The robot's encoders are kept alive by four cells on a small board. We want the board to come out with the lid that closes its opening, so that a fitter changes the cells in his hand. This job is that lid.

From the centre of the opening, which is 104 mm wide and 88 mm high: four M4 threads lie at ±58 and ±40 mm. The flat gasket is 128 × 108 mm and must be pressed all over. The board is 98 × 80 mm, with M3 holes at ±44 and ±35 mm. It sits on four bought press-in posts, 8 mm long, that need 4.2 mm holes.

The lid hangs on the side of a base in a welding booth, among dust and spatter. Yearly need: 1,000.

A lid this size needs little strength, but it must stay flat between four screws or the gasket leaks. Sheet of 2 mm DC01, laser cut with two folds, does that without tooling.

The two long edges are folded outward into 14 mm lips. They stiffen the lid across the 116 mm between screws, and they leave the gasket side free. The bends have a 5 mm outside radius, so the lid is 120 mm high: 110 mm stay flat, and the gasket needs 108. Its width is the gasket's 128 mm.

Four 4.5 mm holes take the M4 screws. Four 4.2 mm holes at ±44 and ±35 mm take the posts, which end flush outside and hold the board 6 mm clear of the sheet. The board then passes through the opening with 3 mm to spare at each side and 4 mm above and below.

CAD program (build123d, mm):

```python
"""Battery cover, drawn where it sits on the base: the centre of the opening is at x = 0, z = 116, and y points outward."""

import math
from collections import namedtuple
from build123d import *

PLAN, END, SIDE = Plane.XY, Plane.YZ, Plane.XZ


def centred(plane, at):
    return Plane(plane.location * Pos(*at))


Thread = namedtuple("Thread", "pitch clearance head key counterbore")
METRIC = {3: Thread(0.5, 3.4, 5.5, 2.5, 6.5), 4: Thread(0.7, 4.5, 7, 3, 8), 5: Thread(0.8, 5.5, 8.5, 4, 10),
          6: Thread(1, 6.6, 10, 5, 11), 8: Thread(1.25, 9, 13, 6, 14), 10: Thread(1.5, 11, 16, 8, 17),
          12: Thread(1.75, 13.5, 18, 10, 20), 16: Thread(2, 18, 24, 14, 26)}  # ISO 4762 screws
LEAD_IN = 0.5  # chamfer of bored seats
RUBBER_ROOM = 1.25
CENTRE = ((0, 0),)


def corners(u0, u1, v0, v1):
    return ((u0, v0), (u1, v0), (u1, v1), (u0, v1))


def shifted(points, by, closed=True):
    """The line through the points, moved to its left."""
    moved = []
    for k, p in enumerate(points):
        legs = [(points[k - 1], p)] * (closed or k > 0) + [(p, points[(k + 1) % len(points)])] * (closed or k < len(points) - 1)
        m, n = (Vector(a[1] - b[1], b[0] - a[0]).normalized() for a, b in (legs[0], legs[-1]))
        q = Vector(*p) + (m + n) * (by / (1 + m.dot(n)))
        moved.append((q.X, q.Y))
    return tuple(moved)


def outline(points, radius=0):
    """A polygon with rounded corners; a third number in a point is that corner's own radius."""
    radii = [p[2] if len(p) > 2 else radius for p in points]
    with BuildSketch(mode=Mode.PRIVATE) as sketch:
        Polygon(*(p[:2] for p in points), align=None)
        for size in sorted(set(radii) - {0}):
            spots = [Vector(*p[:2]) for p, r in zip(points, radii) if r == size]
            fillet([v for v in sketch.vertices() if any((Vector(v) - s).length < 1e-4 for s in spots)], size)
    return sketch.sketch


def discs(diameter, points=CENTRE):
    with BuildSketch(mode=Mode.PRIVATE) as sketch:
        with Locations(*points):
            Circle(diameter / 2)
    return sketch.sketch


def pad(plane, sketch, start, end, mode=Mode.ADD):
    return extrude(plane.offset(min(start, end)) * sketch, amount=abs(end - start), dir=plane.z_dir, mode=mode)


def pocket(plane, sketch, start, end):
    pad(plane, sketch, start, end, Mode.SUBTRACT)


def folded(path, thickness):
    """Section of a bent sheet that lies to the left of the path; the inside radius is one and a half thicknesses."""
    other, inner = shifted(path, thickness, closed=False), 1.5 * thickness
    lefts = [(Vector(*b) - Vector(*a)).cross(Vector(*c) - Vector(*b)).Z > 0 for a, b, c in zip(path, path[1:], path[2:])]
    near = [(*p, inner + thickness * left) for p, left in zip(path[1:], lefts)]
    far = [(*p, inner + thickness * (not left)) for p, left in zip(other[1:], lefts)]
    return outline((path[0], *near, path[-1], other[-1], *far[::-1], other[0]))


Cut = namedtuple("Cut", "name kind plane top floor size points", defaults=(CENTRE,))
TAP_ROOM = 2  # pitches of tap drill below a blind thread


def machine(cuts):
    tools = []
    for cut in cuts:
        down = math.copysign(1, cut.floor - cut.top)
        if cut.kind == "slot":
            sketch = key_outline(cut.size, cut.points[0][1], cut.points[1][1])
        else:
            sketch = outline(cut.points, cut.size) if cut.kind in ("face", "pocket", "back strip") else discs(cut.size, cut.points)
        tools.append(pad(cut.plane, sketch, cut.top, cut.floor, Mode.PRIVATE))
        if cut.kind == "tap":
            pitch = METRIC[cut.size].pitch
            tools.append(pad(cut.plane, discs(cut.size - pitch, cut.points), cut.floor, cut.floor + down * TAP_ROOM * pitch, Mode.PRIVATE))
        if cut.kind == "seat":
            for at in cut.points:
                mouth = Plane(cut.plane.from_local_coords((*at, cut.top)), x_dir=cut.plane.x_dir, z_dir=cut.plane.z_dir * down)
                tools.append(Solid.make_cone(cut.size / 2 + LEAD_IN, cut.size / 2 - LEAD_IN, 2 * LEAD_IN, mouth))
    if tools:
        add(tools, mode=Mode.SUBTRACT)


class Screws(namedtuple("Screws", "name size length seat joint points way", defaults=(0,))):
    """Like cap screws: their heads bear at level seat, and the thread that they go into starts at level joint."""

    @property
    def down(self):
        return self.way or math.copysign(1, self.joint - self.seat)

    @property
    def thread_end(self):
        return self.seat + self.down * (self.length + 2 * METRIC[self.size].pitch)

    def holes(self, plane=PLAN, top=None, floor=None):
        return Cut(f"{self.name} holes", "drill", plane, self.seat if top is None else top,
                   self.joint if floor is None else floor, METRIC[self.size].clearance, self.points)

    def counterbores(self, top, plane=PLAN):
        return Cut(f"{self.name} counterbores", "bore", plane, top, self.seat, METRIC[self.size].counterbore, self.points)

    def tapped(self, plane=PLAN, through=None):
        kind, floor = ("tap", self.thread_end) if through is None else ("tap through", through)
        return Cut(f"{self.name} threads", kind, plane, self.joint, floor, self.size, self.points)

    def threads(self, plane=PLAN):
        return [{"male": False, "d": self.size, "pitch": METRIC[self.size].pitch, "from": list(plane.from_local_coords((*at, self.joint))),
                 "to": list(plane.from_local_coords((*at, self.thread_end)))} for at in self.points]

    def places(self, level=None):
        return [Pos(*at, self.seat if level is None else level) * Rot(180 * (self.down > 0), 0, 0) for at in self.points]


def key_outline(width, start, end):
    with BuildSketch(mode=Mode.PRIVATE) as sketch:
        with Locations((0, (start + end) / 2)):
            SlotOverall(abs(end - start), width, rotation=90)
    return sketch.sketch


BASE_PAD = 142  # y of the base's face round the opening, on which the gasket lies
SHEET, LID_SEAT = 2, -BASE_PAD - RUBBER_ROOM
BATTERY_COVER = (-64, 64, 56, 176)
BATTERY_LIP = 14
BATTERY_SCREWS = Screws("battery cover", 4, 10, LID_SEAT - SHEET, -BASE_PAD, corners(-58, 58, 76, 156))
BOARD_HOLES = corners(-44, 44, -35, 35)
BOARD_PLANE = centred(SIDE, (0, 116))
BOARD_POST_HOLE = 4.2

left, right, low, high = BATTERY_COVER
with BuildPart() as cover:
    pad(END, folded(((BATTERY_LIP - LID_SEAT, high), (-LID_SEAT, high), (-LID_SEAT, low), (BATTERY_LIP - LID_SEAT, low)), SHEET), left, right)
    machine([BATTERY_SCREWS.holes(SIDE)])
    pocket(BOARD_PLANE, discs(BOARD_POST_HOLE, BOARD_HOLES), LID_SEAT - SHEET, LID_SEAT)

result = cover.part
```
